This frame links the elbow joint J3 of a small arm to the forearm's roll joint J4. Take x along the forearm from J3's axis, and y along that axis.

J3's output faces −y at y = −30.5: a 16 mm pilot, six M4 threads on a 35 mm circle, at 45, 90 and 135 degrees to each side of +x, and a 3 mm dowel toward +x. J3's fixed body, 70 mm across, lies above that face, and the frame swings round it by ±130 degrees.

J4's module seats at x = 121 from the front. Its 44 mm barrel and tail reach back to x = 63. It has six M2.5 screws on a 50 mm circle and a 3 mm dowel toward +z. One plug faces −y near x = 77; the others need the +y side open. A 4 mm harness crosses from outside J3's face to J4's tail.

M3 threads for covers: (50, −38.5, ±12), (51, −12, ±12), (116.5, 27.5, ±6.5); for a clip: (28, −38.5, −7).

Peak torques: J3 28 N m, J4 11. J1, which turns the whole arm about the vertical, gives 54, and bends the forearm sideways if the tool is caught, 369 mm from J3's axis. Beyond x = 60, stay within 31 mm of the x axis. 100 a year.

J3's face lies to one side of the forearm's axis, and J4 sits on it. So the frame is a spoon: a plate on J3, a riser, a trough beside J4's motor, and a ring that holds J4.

The plate is 8 mm thick, with a 16 mm pilot bore. The riser starts at x = 44.5, which leaves 9.5 mm to J3's body as the elbow swings. The ring is 58 mm outside, 44 inside and 9 long. Behind it only the part below y = −12 remains, so the plugs can be reached from the open side. A 28 × 20 mm window frees the plug that faces down, and a 9 mm slot through the riser passes the harness.

The plate beside the slot is the weakest place, with about 30 mm of width left. J3's 28 N m bends it to about 14 MPa, and J4's 11 N m twists it to about 24. Both are low for 6061. The hardest load comes from the side. With the upper arm upright, the forearm level and the tool caught, 48 of J1's 54 N m reach the slot and bend the plate across its 8 mm to about 150 MPa. 6061-T6 yields at about 240, so in this pose the plate holds with a factor of 1.6.

It does not hold in every pose, as J1 pushes harder on a caught tool that is nearer to its axis. With the upper arm level and the forearm upright, the tool is 210 mm from that axis and still 326 mm beyond the slot: 54 × 326 / 210 = 84 N m bend the plate to about 260 MPa, and it yields. So the arm's controller must lower J1's peak torque in step with the tool's distance from J1's axis, wherever that is under 369 mm. This holds the push to 146 N, and the slot's load to 48 N m.

At 100 a year it is milled from a block in three set-ups, without a casting pattern. A flat on the ring takes the cap's two screws.

The model, in CadQuery:

```python
"""Elbow frame. A plate on a pitch joint's output, a trough beside the next motor, and the ring for that roll joint."""

import math
import cadquery as cq

LEAD = 0.5  # lead-in chamfer
PITCH = {2.5: 0.45, 3: 0.5}
J4_FACE = 148
OUT_ANGLES = (45, 90, 135, 225, 270, 315)  # output screws; the dowel stands at 0
PILOT_D = 16
DOWEL_D = 3
CAN_FLANGE = 3.5
CLIP_REACH = 7
TROUGH_Y, RING_FLAT_Y = -12, 27.5  # faces of the link frames

# the pitch joint, size 17
PITCH_FACE = -4 - 26.5  # where its output face lies across its links
PLATE_T = 8
PLATE_BACK = PITCH_FACE - PLATE_T
OUT_D, OUT_BOLTS, OUT_CLEAR = 46, 35, 4.5

# the roll joint, size 14
ROLL_LENGTH = 23.5
RING_D, CAN_D, RING_BOLTS, RING_SCREW = 58, 44, 50, 2.5

RISER_W = 36
TROUGH_L, SPOON_RING_L, RISER_L, SLOT_W, FLARE_Y = 55.5, 9, 12, 9, -24.5
TROUGH_WINDOW = (28, 20, 4.5)  # before the outgoing socket: from the trough's floor on, across, corners
TROUGH_HALF = math.sqrt((RING_D / 2) ** 2 - TROUGH_Y**2)

# Where riser, trough and ring begin, and the ring's face
face = J4_FACE - ROLL_LENGTH - CAN_FLANGE
floor = face - SPOON_RING_L - TROUGH_L
riser = floor - RISER_L
flare = RISER_W / 2 + 1.5


def polar(d, angles):
    return [(d / 2 * math.cos(math.radians(a)), d / 2 * math.sin(math.radians(a))) for a in angles]


def across(y):
    """A workplane at y whose axes are the link's x and z; it faces -y."""
    return cq.Workplane("XZ", origin=(0, y, 0))


def facing_up(y):
    """A workplane at y that faces +y."""
    return cq.Workplane(cq.Plane(origin=(0, y, 0), xDir=(1, 0, 0), normal=(0, 1, 0)))


def tap(body, seat, points, d, depth):
    """A blind thread has three pitches of core hole under it."""
    body = body.copyWorkplane(seat).pushPoints(points).hole(d, depth)
    return body.pushPoints(points).hole(d - PITCH[d], depth + 3 * PITCH[d])


# ring and trough
piece = (
    cq.Workplane("YZ", origin=(floor, 0, 0))
    .circle(RING_D / 2)
    .circle(CAN_D / 2)
    .extrude(face - floor)
    .faces(">X")
    .edges(cq.selectors.RadiusNthSelector(0))
    .chamfer(LEAD)
)
piece = piece.cut(
    cq.Workplane("XY")
    .box(TROUGH_L, RING_D, RING_D, centered=(False, False, True))
    .translate((floor, TROUGH_Y, 0))
)
piece = piece.cut(
    cq.Workplane("XY")
    .box(2 * face, RING_D, RING_D, centered=(False, False, True))
    .translate((0, RING_FLAT_Y, 0))
)

# plate and riser, with straight flanks from the output's circle
turn = math.atan2(RISER_W / 2, floor) + math.acos(OUT_D / 2 / math.hypot(floor, RISER_W / 2))
touch = (OUT_D / 2 * math.cos(turn), OUT_D / 2 * math.sin(turn))
plate = (
    across(TROUGH_Y)
    .moveTo(floor, -RISER_W / 2)
    .lineTo(floor, RISER_W / 2)
    .lineTo(*touch)
    .threePointArc((-OUT_D / 2, 0), (touch[0], -touch[1]))
    .close()
    .extrude(TROUGH_Y - PLATE_BACK)
)
plate = plate.cut(
    cq.Workplane("XY")
    .box(2 * riser, OUT_D, 2 * OUT_D, centered=(True, False, True))
    .translate((0, PITCH_FACE, 0))
)
shoulders = (
    across(TROUGH_Y)
    .polyline([(riser, -flare), (floor, -TROUGH_HALF), (floor, TROUGH_HALF), (riser, flare)])
    .close()
    .extrude(TROUGH_Y - FLARE_Y)
)
piece = piece.union(plate).union(shoulders)

slot = across(TROUGH_Y).center(riser + 8, 0).slot2D(32, SLOT_W).extrude(RING_D)  # the harness crosses here
window = (
    across(TROUGH_Y)
    .center(floor + TROUGH_WINDOW[0] / 2 + 2, 0)
    .rect(TROUGH_WINDOW[0], TROUGH_WINDOW[1])
    .extrude(RING_D)
    .edges("|Y")
    .fillet(TROUGH_WINDOW[2])
)
piece = piece.cut(slot).cut(window)

# pilot bore, screw holes and dowel hole on the pitch joint's output
piece = (
    piece.copyWorkplane(facing_up(PITCH_FACE))
    .pushPoints([(0, 0)])
    .cskHole(PILOT_D, PILOT_D + 2 * LEAD, 90)
    .pushPoints(polar(OUT_BOLTS, OUT_ANGLES))
    .hole(OUT_CLEAR, PLATE_T)
    .pushPoints([(OUT_BOLTS / 2, 0)])
    .hole(DOWEL_D, 5)
)

# threads and dowel hole for the roll joint
ring_face = cq.Workplane("YZ", origin=(face, 0, 0))
piece = tap(piece, ring_face, polar(RING_BOLTS, range(0, 360, 60)), RING_SCREW, 8)
piece = piece.copyWorkplane(ring_face).pushPoints([(0, RING_BOLTS / 2)]).hole(DOWEL_D, 5)

# cover screws
piece = tap(piece, across(PLATE_BACK), [(50, -12), (50, 12)], 3, 7)
piece = tap(piece, facing_up(TROUGH_Y), [(51, -12), (51, 12)], 3, 7)

# cap screws, through a flat on the ring
piece = piece.copyWorkplane(facing_up(RING_FLAT_Y)).pushPoints([(116.5, -6.5), (116.5, 6.5)]).hole(3, 7)

# cable clip
piece = piece.copyWorkplane(across(PLATE_BACK)).pushPoints([(28, -CLIP_REACH)]).hole(3, PLATE_T)

result = piece
```
